A six-wheeled robot of 260 kg carries its arm and its front beam on a nose that stands out from the hull. Heights are from the ground, lengths from the front face of the hull's 6 mm steel bulkhead, where the nose begins. Its front end takes a 10 mm steel pivot plate, 176 mm wide, reaching from 144 to 271 mm high, with 5.5 mm lower corners and its front face at 214.1 mm. A 12 mm steel arm deck, 196 mm wide over most of the nose, lies on top with its underside at 271 mm. The beam's pin, 210 mm high and 247 mm out, can push up with 2,550 N, and the arm held out sideways twists the nose with 370 Nm. Nothing may hang lower than 120 mm. The robot is hosed down after use; ten are built a year.

Twist decides the shape. An open channel of 4 mm sheet would see 370,000 × 4 / (438 × 4³ / 3) = 158 MPa. Closed by the arm deck, the same channel is a box of about 180 × 135 mm, and the shear falls to 370,000 / (2 × 180 × 135 × 4) = 2 MPa. So the nose is a U, open at the top, and the deck is its lid.

It is laser-cut from S235 and folded twice, which needs no tooling and welds to the steel plates round it. The U is 184 mm wide outside, so the pivot plate fits between its walls, and the deck overhangs each wall by 6 mm or more, but less at the front end, as a land for the weld. The inside bends of 5 mm clear the plate's 5.5 mm corners. The walls end at 271 mm, under the deck, and the length is 214.1 mm, flush with the plate. Stress would allow thinner sheet; 4 mm is chosen for welding beside plates of 10 and 12 mm.

The part in OpenSCAD (millimetres):

```openscad
// Nose. x runs forward from the middle axle, so the bulkhead's front face lies at x = 228; z is the height from the ground.

$fn = 96;
eps = 0.01;

FRONT_X = 475;
END_PLAY = 0.4;
BUSH_FLANGE_T = 2.5;
BEAM_BOSS_L = 60;
BEAM_GAP = BEAM_BOSS_L / 2 + BUSH_FLANGE_T + END_PLAY;  // from the beam's middle to the pivot plate's front face
NOSE_X = 228;
FLOOR_Z = 140;
NOSE_Y = 92;
NOSE_T = 4;
ARM_DECK_Z = 283;
ARM_DECK_T = 12;
BEND_R = 5;  // inside the bends

top = ARM_DECK_Z - ARM_DECK_T;


// A section with its two lower corners rounded; half_width runs to either side of the middle.
module trough(half_width, bottom, top, radius) {
    hull() {
        for (side = [-1, 1])
            translate([side * (half_width - radius), bottom + radius])
                circle(r = radius);
        translate([-half_width, top - 1])
            square([2 * half_width, 1]);
    }
}


// The section of the bent sheet, with y and z as its coordinates.
module folded() {
    difference() {
        trough(NOSE_Y, FLOOR_Z, top, BEND_R + NOSE_T);
        trough(NOSE_Y - NOSE_T, FLOOR_Z + NOSE_T, top + eps, BEND_R);
    }
}


translate([NOSE_X, 0, 0])
    rotate([90, 0, 90])
        linear_extrude(height = FRONT_X - BEAM_GAP - NOSE_X)
            folded();
```
